- Upper half of a vacuum pad that carries labels; it joins the suction plate to the pad's holder.
- Datum: the M4 thread in the holder's flat underside; x across, y forward. The holder's seat spans y = -12 to 12.
- Two M3 x 16 screws come down through the holder at x = 19, y = ±7.5, into the suction plate.
- The suction plate is 49 x 61 mm, centred at (12.5, -18.5) and 3.5 mm thick. It has two more M3 threads at (-7, -44.5) and (24, -44.5), for M3 x 6 screws.
- Its main air chamber lies under x = -6 to 31, y = -39.5 to -15.
- Two M5 hose fittings, 10 mm across with 3.5 mm of thread, must open into it. Above, the holder reaches back to y = -27.
- Loads: -0.6 bar inside; 35 N of push, at worst on the far edge.
- 200 a year.

This plate is the lid of the air chamber, so it has the suction plate's outline, 49 x 61 mm, and a flat face that closes against it. It is milled 6061-T6, anodised: light at the end of an arm, and stiff enough. With 35 N on the far edge, 37 mm from the holder's seat, 3.5 mm of thickness sees 35 x 37/100 = 13 MPa, even without help from the plate below.

The same 3.5 mm gives the M5 fittings their full thread. They sit at y = -33 and 11 mm apart, so their bodies clear the holder and each other by 1 mm.

The M4 screw into the holder is countersunk from the chamber side, since a raised head would keep the plates apart. The two M3 x 6 screws start in spot faces 0.7 mm deep. They then reach 3.2 mm into the suction plate; without the spot faces it would be 2.5 mm.

The part in CadQuery (millimetres):

```python
"""Pad top plate. The datum, the holder's M4 thread, is at (-4, 0) here; z = 0 is the face on the holder, and z points down to the suction plate."""

import cadquery as cq

CLEAR = {2: 2.4, 3: 3.4, 4: 4.5, 5: 5.5}
COUNTERSINK = {3: 6.8, 4: 9, 5: 11.3}
PAD_T = 3.5
PAD_W, PAD_L, PAD_AT = 49, 61, (8.5, -18.5)
FOOT_SCREWS = [(15, -7.5), (15, 7.5)]
PAD_SCREWS, HOLDER_SCREW, PAD_PORTS = [(-11, -44.5), (20, -44.5)], (-4, 0), [(-5, -33), (6, -33)]
PAD_SPOT = (6, 0.7)

spots = cq.Workplane("XY").pushPoints(PAD_SCREWS).circle(PAD_SPOT[0] / 2).extrude(PAD_SPOT[1])

plate = (
    cq.Workplane("XY", origin=(*PAD_AT, 0))
    .box(PAD_W, PAD_L, PAD_T, centered=(True, True, False))
    .faces(">Z")
    .workplane(origin=(0, 0, PAD_T))
    .pushPoints(FOOT_SCREWS + PAD_SCREWS)
    .hole(CLEAR[3])
    .pushPoints([HOLDER_SCREW])
    .cskHole(CLEAR[4], COUNTERSINK[4], 90)
    .pushPoints(PAD_PORTS)
    .hole(5)
    .cut(spots)
)

result = plate
```
